Where the middle spoke of a quadcopter's cage meets its curved corner, the joint needs more to hold than the edge of a 0.8 mm aluminium sheet. The sheet's inner face has a radius of 142.6 mm, the spoke is a 3 mm carbon tube passing squarely through it with its axis 2.5 mm above the sheet's lower edge, and a wall bump can push the corner inward along the spoke with about 30 N. Nothing may hang below the sheet's edge; the aircraft has four such joints, which makes twenty a year.

Glued only in its hole, a 3 mm tube would have 0.8 mm of sheet to hold it. The collar gives it a bore 7.25 mm long, about π × 3 × 7.25 = 68 mm² of glue, so 30 N shears the bond at 0.4 MPa.

A pad 12 mm wide, 5 mm high and 1.5 mm thick, curved to the sheet's inner face, is bonded there and spreads the push. At 5 mm it ends level with the sheet's lower edge. From the pad a 4.8 mm sleeve runs inward along the spoke, leaving 0.8 mm of wall round a 3.2 mm bore, which gives the glue a thin, even gap.

Printed PA12 makes the curved pad and the sleeve in one piece, light and without tooling.

The model, in FreeCAD:

```python
"""Spoke collar. Bonded inside the middle of a corner; x points out of the guard.
The origin is on the spoke's axis at the sheet's inner face, 2.5 mm above the sheet's lower edge."""

import math
import FreeCAD as App
import Part
from FreeCAD import Vector

GUARD_R = 143  # mid-wall radius about each motor
GUARD_T = 0.8
ROD_BORE = 3.2
SLEEVE_D = 5
SPOKE_SLEEVE_L = 8
SPOKE_SLEEVE_D = 4.8
COLLAR_W, COLLAR_T = 12, 1.5


def band(radius, width, start, end, centre=Vector(0, 0, 0)):
    """A strip of that width along an arc."""
    def point(r, a):
        return centre + Vector(r * math.cos(a), r * math.sin(a), 0)

    inner, outer = radius - width / 2, radius + width / 2
    middle = (start + end) / 2
    return Part.Face(Part.Wire([
        Part.Arc(point(outer, start), point(outer, middle), point(outer, end)).toShape(),
        Part.LineSegment(point(outer, end), point(inner, end)).toShape(),
        Part.Arc(point(inner, end), point(inner, middle), point(inner, start)).toShape(),
        Part.LineSegment(point(inner, start), point(outer, start)).toShape(),
    ]))


face = GUARD_R - GUARD_T / 2
half = COLLAR_W / 2 / face
strip = band(face - COLLAR_T / 2, COLLAR_T, -half, half, Vector(-face, 0, -SLEEVE_D / 2))
collar = strip.extrude(Vector(0, 0, SLEEVE_D))
sleeve = Part.makeCylinder(SPOKE_SLEEVE_D / 2, SPOKE_SLEEVE_L - COLLAR_T, Vector(-COLLAR_T / 2, 0, 0), Vector(-1, 0, 0))
bore = Part.makeCylinder(ROD_BORE / 2, SPOKE_SLEEVE_L + 1, Vector(-SPOKE_SLEEVE_L, 0, 0), Vector(1, 0, 0))

result = collar.fuse(sleeve).cut(bore).removeSplitter()
Part.show(result)
```
